Drive wheel for a 500 g sumo robot, without its tyre; 4,000 a year.

Distances are along the axle from the robot's middle, in mm. The gearbox collar ends at 37.0. The nylon shaft ends at 43.8: 7 across, with two flats 4.8 apart and a pilot hole for a 2.2 x 8 tapping screw with a head 4.2 across and 1.8 high. Nothing may pass 50.

The rubber tyre is centred at 43.4. As moulded it has a 66.4 bore, is 8.6 wide and has a shallow groove 67.7 across round the middle of the bore. It must stay on when the robot is shoved sideways.

The gearbox's clutch slips at 0.35 N m, so that is the most the wheel must pass on. Leave a ring-shaped seat, 38 across, on the inner side for an optional encoder disc.

A double-flat socket, a tyre seat and spokes in one piece, 4,000 times a year, suit an injection mould. ABS is tough enough for knocks.

The rim is 68 mm across, so the tyre is stretched onto it, and a bead of 69.3 mm fills the tyre's groove. The mould parts on the crown of that bead, with 1.5° of draft both ways, so no slides are needed.

The socket has 0.15 mm of play and, past its lead-in, grips about 5 mm of shaft. At 0.35 N m each flat presses with about 100 N on half its width, some 8 MPa on average. The hub stops 1 mm short of the gearbox collar. A 1.5 mm floor takes the screw, whose head sits inside the boss.

Five wedge spokes, 2.1 mm thick, keep the wheel light. Ribs of 1.2 mm stiffen them from hub to encoder ring, and the ring is cored out behind the spokes to avoid thick spots.

CAD program (CadQuery, mm):

```python
"""Wheel: z = 0 is the inner face of the rim, 39.6 from the robot's middle, and +z points away from the robot."""

from math import cos, radians, sin, sqrt
import cadquery as cq

RIM_D, RIM_W, RIM_WALL = 68, 7.6, 2.6
BEAD_D, BEAD_W = RIM_D + 1.3, 2.4  # keeps the tyre on the rim
PARTING, DRAFT = RIM_W / 2, 1.5
SPOKES = 5
SPOKE_FACE = 5.9
WINDOW_R, WINDOW_ANGLE = (7.7, 29.7), 36
RING_R, RING_BACK, RING_FACE = (11.7, 19.2), 2.6, 4.8  # seat for an encoder disc, which this robot doesn't have
RING_RIB, CORING_ANGLE, ROOT_R = 1.1, 30, 0.5  # the ring is cored out behind the spokes
SPOKE_RIB, SPOKE_RIB_BACK = 1.2, 0.4  # from the hub to the ring, behind each spoke
BOSS_D, BOSS_BORE, BOSS_TOP, SCREW_SEAT, SCREW_HOLE = 9.6, 6.4, 8.1, 5.7, 2.4
DIMPLE_D, DIMPLE_R, DIMPLE_DEPTH = 1, 6.2, 0.5
HUB_D, HUB_END, SOCKET_FLOOR, SOCKET_PLAY, SOCKET_LEAD = 10.6, -1.6, 4.2, 0.15, 0.4
SHAFT_D = 7
SHAFT_FLATS = 4.8


def at_height(z):
    return cq.Workplane("XY", origin=(0, 0, z))


def double_flat(d, flats):
    """The outline of a shaft with two flats, on the end of the hub."""
    x, y = flats / 2, sqrt(d**2 - flats**2) / 2
    return (
        at_height(HUB_END)
        .moveTo(-x, -y)
        .threePointArc((0, -d / 2), (x, -y))
        .lineTo(x, y)
        .threePointArc((0, d / 2), (-x, y))
        .close()
    )


def drafted(radius, z, way):
    """The radius at height z of a wall that has this radius on the parting: way is -1 for an outer wall, 1 for an inner one."""
    return radius + way * abs(z - PARTING) * sin(radians(DRAFT))


def revolved(corners):
    """The solid of revolution about z with these corners (radius, z)."""
    return cq.Workplane("XZ").polyline(corners).close().revolve(360, (0, 0, 0), (0, 1, 0))


def drafted_ring(inner, outer, back, face):
    return revolved([(drafted(inner, z, 1), z) for z in (face, PARTING, back)] + [(drafted(outer, z, -1), z) for z in (back, PARTING, face)])


def bead():
    flank = (BEAD_D - RIM_D) / 2
    return revolved([(RIM_D / 2 - flank, PARTING - BEAD_W / 2 - flank), (BEAD_D / 2 - 0.05, PARTING - BEAD_W / 2 + flank), (BEAD_D / 2, PARTING),
                     (BEAD_D / 2 - 0.05, PARTING + BEAD_W / 2 - flank), (RIM_D / 2 - flank, PARTING + BEAD_W / 2 + flank)])


def sector(inner, outer, angle, corner_r):
    """A piece of a ring, centred on +x, with rounded corners."""
    c, s = cos(radians(angle / 2)), sin(radians(angle / 2))
    return (
        cq.Sketch()
        .segment((inner * c, -inner * s), (outer * c, -outer * s))
        .arc((outer * c, -outer * s), (outer, 0), (outer * c, outer * s))
        .segment((outer * c, outer * s), (inner * c, inner * s))
        .arc((inner * c, inner * s), (inner, 0), (inner * c, -inner * s))
        .assemble()
        .vertices()
        .fillet(corner_r)
    )


def around(body, start_angle=0):
    """One copy of the body for each spoke."""
    shape = body.val()
    return cq.Workplane("XY").polarArray(0, start_angle, 360, SPOKES).eachpoint(lambda loc: shape.moved(loc))


def wheel_socket():
    """The room for the gear motor's shaft, with its lead-in."""
    socket = double_flat(SHAFT_D + SOCKET_PLAY, SHAFT_FLATS + SOCKET_PLAY).extrude(SOCKET_FLOOR - HUB_END)
    lead = double_flat(SHAFT_D + SOCKET_PLAY + 2 * SOCKET_LEAD, SHAFT_FLATS + SOCKET_PLAY + 2 * SOCKET_LEAD).extrude(SOCKET_LEAD, taper=45)
    return socket.union(lead)


rim_inside = RIM_D / 2 - RIM_WALL

# web of the spokes
wheel = at_height(PARTING).circle(rim_inside + RIM_WALL / 2).extrude(SPOKE_FACE - PARTING)
window = at_height(PARTING).placeSketch(sector(*WINDOW_R, WINDOW_ANGLE, 0.6)).extrude(SPOKE_FACE - PARTING, taper=-DRAFT)
wheel = wheel.cut(around(window))

hub = revolved([(0, HUB_END), (drafted(HUB_D / 2, HUB_END, -1), HUB_END), (HUB_D / 2, PARTING), (BOSS_D / 2 + 0.3, SPOKE_FACE),
                (BOSS_D / 2 - 0.2, BOSS_TOP), (BOSS_BORE / 2 + 0.1, BOSS_TOP), (BOSS_BORE / 2, SPOKE_FACE), (0, SPOKE_FACE)])
wheel = (
    wheel.union(drafted_ring(rim_inside, RIM_D / 2, 0, RIM_W))
    .union(bead())
    .union(drafted_ring(*RING_R, RING_BACK, RING_FACE))
    .union(hub)
)
roots = [(rim_inside, PARTING), (drafted(rim_inside, SPOKE_FACE, 1), SPOKE_FACE), (HUB_D / 2, PARTING), (BOSS_D / 2 + 0.3, SPOKE_FACE)]
wheel = (
    wheel.edges("%CIRCLE")
    .filter(lambda e: any(abs(e.radius() - r) + abs(e.Center().z - z) < 0.01 for r, z in roots))
    .fillet(ROOT_R)
)

coring = (
    at_height(RING_BACK)
    .placeSketch(sector(RING_R[0] + RING_RIB, RING_R[1] - RING_RIB, CORING_ANGLE, 1))
    .extrude(PARTING - RING_BACK, taper=2 * DRAFT)
    .faces(">Z")
    .edges()
    .fillet(ROOT_R)
)
wheel = wheel.cut(around(coring, 180 / SPOKES))

# ribs of the spokes
rib_start, rib_end = SHAFT_D / 2 + 1, RING_R[0] + RING_RIB / 2
rib = (
    at_height(PARTING)
    .center((rib_start + rib_end) / 2, 0)
    .rect(rib_end - rib_start, SPOKE_RIB)
    .extrude(SPOKE_RIB_BACK - PARTING, taper=DRAFT)
)
wheel = wheel.union(around(rib, 180 / SPOKES))

wheel = wheel.cut(at_height(SCREW_SEAT).circle(BOSS_BORE / 2).extrude(SPOKE_FACE - SCREW_SEAT))
dimples = at_height(SPOKE_FACE).polarArray(DIMPLE_R, 180 / SPOKES, 360, SPOKES).circle(DIMPLE_D / 2).extrude(-DIMPLE_DEPTH)
wheel = wheel.cut(dimples)
wheel = wheel.cut(wheel_socket())
wheel = wheel.cut(cq.Workplane("XY").circle(SCREW_HOLE / 2).extrude(BOSS_TOP, both=True))

result = wheel
```
